- Fixed axle on which the most loaded small gear of a steering servo turns, at up to 460 rpm and in both directions.
- Datum: top face of the lower support, with heights along the axis.
- Lower support: a brass bush in a plastic deck, with up to 3.6 mm of depth. It has to hold the pin fast.
- Upper support: a brass bush in the roof, from 11.2 up, with 1.1 mm of depth. The roof is lowered over the pin at assembly.
- The gear fills the space between. Its tooth root is only 3.3 mm across, and its bore and both bushes will be made to suit the pin.
- Tooth forces at stall: 107 N at 2.7 up and 38 N at 6.45 up, taken as acting the same way.
- Greased once. 20,000 a year.

Bending sets the diameter. Between supports 11.2 mm apart, the two forces give about 263 N mm at the lower mesh. At 1.49 mm that is 263 / (π × 1.49³ / 32) = 810 MPa, high but fit for hardened 100Cr6. A 1 mm pin would see 2.7 GPa. A thicker one would eat into the gear, which now keeps about 0.9 mm between bore and tooth root.

The pin is 15 mm long: 2.8 in and through the lower bush, where it is pressed, 11.2 between the supports, and 1 in the roof's bush, where it slides.

It is cut from wire, hardened and ground. Grinding gives the fit and a smooth surface for the gear's bore to run on. One plain diameter serves all three fits, so the bushes and the bore make the difference. Both ends have a 0.2 mm chamfer, one for the press and one to find the roof's bush.

The part in OpenSCAD (millimetres):

```openscad
// Gear pin C, standing on its lower end at z = 0, which lies 2.8 below the lower support's top face.
//
// SEAT_C (that top face), PIN_C_FOOT and PIN_TOP are heights in the servo and only give the length.

$fn = 96;

SEAT_C = 13.35;
BORE = 1.5;
PIN_D = BORE - 0.01;
PIN_CHAMFER = 0.2;
PIN_TOP = 25.55;
DECK_BUSH_LENGTH = 2.6;
PIN_C_FOOT = SEAT_C - DECK_BUSH_LENGTH - PIN_CHAMFER;

module chamfered_pin(d, length, edge) {
    rotate_extrude()
        polygon([
            [0, 0],
            [d / 2 - edge, 0],
            [d / 2, edge],
            [d / 2, length - edge],
            [d / 2 - edge, length],
            [0, length]
        ]);
}

chamfered_pin(d = PIN_D, length = PIN_TOP - PIN_C_FOOT, edge = PIN_CHAMFER);
```
